The gripper hose of a robot is held by a rod beside the tool flange. Design the part that fixes this rod to the flange.

Distances are from the flange's axis and front face. The flange is 63 mm across and 10 mm thick. Its front face and all its holes belong to the gripper, so nothing may stand in front of it or use its threads. From 12 mm behind the face begins a gear unit 80 mm across, and the flange turns against it. On one side of this unit stand the wrist's fork and belt cover, which begin 27 mm behind the face and reach 80 mm from the axis; the rod turns past them. The rod points radially outward, 12 mm behind the front face. It has an M12 stud 20 mm long and a 25.4 mm shoulder, which seats 68 mm from the axis.

Take a hose pull of 50 N, in any direction, 230 mm from the axis. Users should be able to turn the rod to another angle. 1,200 a year.

With the face and threads taken, only the flange's rim is left to hold. A split ring clamped round it also lets the user choose the rod's angle.

The ring is milled from 6061-T6 plate. Its bore is 63 mm, its wall 10.5 mm and its thickness 11 mm. It lies flush with the front face and stays 1 mm clear of the gear unit behind.

The M12 stud needs more depth than 11 mm, so the boss that carries it is 24 mm thick and 26 mm wide. It thickens only outside radius 43, which leaves 3 mm beside the gear unit. Its rear passes the fork and the belt cover with 27 − 24 = 3 mm to spare, so it can't grow thicker that way. The thread is 23 mm deep.

One M4 screw closes a 3.2 mm slit, in a lug at right angles to the boss. The hose can twist the ring with 50 × 0.23 = 11.5 N m. At 3 kN of screw force and a friction of 0.15, an ideal ring holds 2π × 0.15 × 3,000 × 0.0315 = 89 N m, so a stiff one has margin.

The model, in CadQuery:

```python
"""Flange collar."""

import math
import cadquery as cq

PITCH = {3: 0.5, 4: 0.7, 5: 0.8, 6: 1, 8: 1.25, 10: 1.5, 12: 1.75, 16: 1.5, 25: 1.5, 32: 1.5}
CLEAR = {3: 3.4, 4: 4.5, 5: 5.5, 6: 6.6, 8: 9, 10: 11, 12: 13.5}
HEAD = {3: 5.5, 4: 7, 5: 8.5, 6: 10, 8: 13, 10: 16, 12: 18}
POINT = math.tan(math.radians(20))  # height of a 140 degree drill point for each mm of radius


def polar(r, degrees):
    return r * math.cos(math.radians(degrees)), r * math.sin(math.radians(degrees))


def tangent(point, centre, r, side):
    """Where the tangent from a point meets a circle, as an angle at its centre."""
    du, dv = point[0] - centre[0], point[1] - centre[1]
    return math.degrees(math.atan2(dv, du) + side * math.acos(r / math.hypot(du, dv)))


def tapped(at, into, size, depth):
    """The room that a tapped hole takes, from its mouth to its drill point."""
    at, into, pitch = cq.Vector(*at), cq.Vector(*into), PITCH[size]
    r = round(size - pitch + 0.01, 1) / 2
    drilled = depth + 3 * pitch
    return (
        cq.Workplane(obj=cq.Solid.makeCylinder(size / 2, depth, at, into))
        .union(cq.Workplane(obj=cq.Solid.makeCylinder(r, drilled, at, into)))
        .union(cq.Workplane(obj=cq.Solid.makeCone(r, 0, r * POINT, at + into * drilled, into)))
    )


FLANGE_D = 63
COLLAR_R, COLLAR_RING, COLLAR_BOSS, ROD_FOOT, SLIT = 42, 11, 24, 68, 3.2
ROD_STUD = 20

# Ring with its lug and the foot of the boss
lug = tangent((47, 11), (0, 0), COLLAR_R, 1)
neck = tangent((13, 43), (0, 0), COLLAR_R, -1)
piece = (
    cq.Workplane("XY")
    .moveTo(*polar(COLLAR_R, 180 - neck))
    .threePointArc(polar(COLLAR_R, (540 - neck - lug) / 2), polar(COLLAR_R, 360 - lug))
    .lineTo(47, -11)
    .lineTo(47, 11)
    .lineTo(*polar(COLLAR_R, lug))
    .threePointArc(polar(COLLAR_R, (lug + neck) / 2), polar(COLLAR_R, neck))
    .lineTo(13, 43)
    .lineTo(13, ROD_FOOT)
    .lineTo(-13, ROD_FOOT)
    .lineTo(-13, 43)
    .close()
    .extrude(COLLAR_RING)
)
piece = piece.edges("|Z and >X").fillet(3)
piece = piece.edges(cq.selectors.BoxSelector((-14, 42, 1), (14, 44, COLLAR_RING - 1))).fillet(6)

# Bore, with a lead-in
piece = piece.faces(">Z").workplane(origin=(0, 0, 0)).cskHole(FLANGE_D, FLANGE_D + 2 * 0.5, 90)

# Boss, relieved round the ring
relief_r = COLLAR_R + 1
relief_y = math.sqrt(relief_r**2 - 13**2)
boss = (
    cq.Workplane("XY", origin=(0, 0, COLLAR_RING))
    .moveTo(13, relief_y)
    .lineTo(13, ROD_FOOT)
    .lineTo(-13, ROD_FOOT)
    .lineTo(-13, relief_y)
    .threePointArc((0, relief_r), (13, relief_y))
    .close()
    .extrude(COLLAR_BOSS - COLLAR_RING)
)
piece = piece.union(boss)

# Rod thread
piece = piece.cut(tapped((0, ROD_FOOT, COLLAR_BOSS / 2), (0, -1, 0), 12, ROD_STUD + 3))

# Slit
slit = cq.Workplane("XY", origin=(39, 0, COLLAR_RING / 2)).box(22, SLIT, COLLAR_RING + 1)
piece = piece.cut(slit)

# Screw seat
piece = piece.copyWorkplane(cq.Workplane("XZ", origin=(41.5, -26, COLLAR_RING / 2))).cboreHole(
    CLEAR[4], HEAD[4] + 1, 18, 25
)

# Screw thread
piece = piece.cut(tapped((41.5, SLIT / 2, COLLAR_RING / 2), (0, 1, 0), 4, 8))

result = piece
```
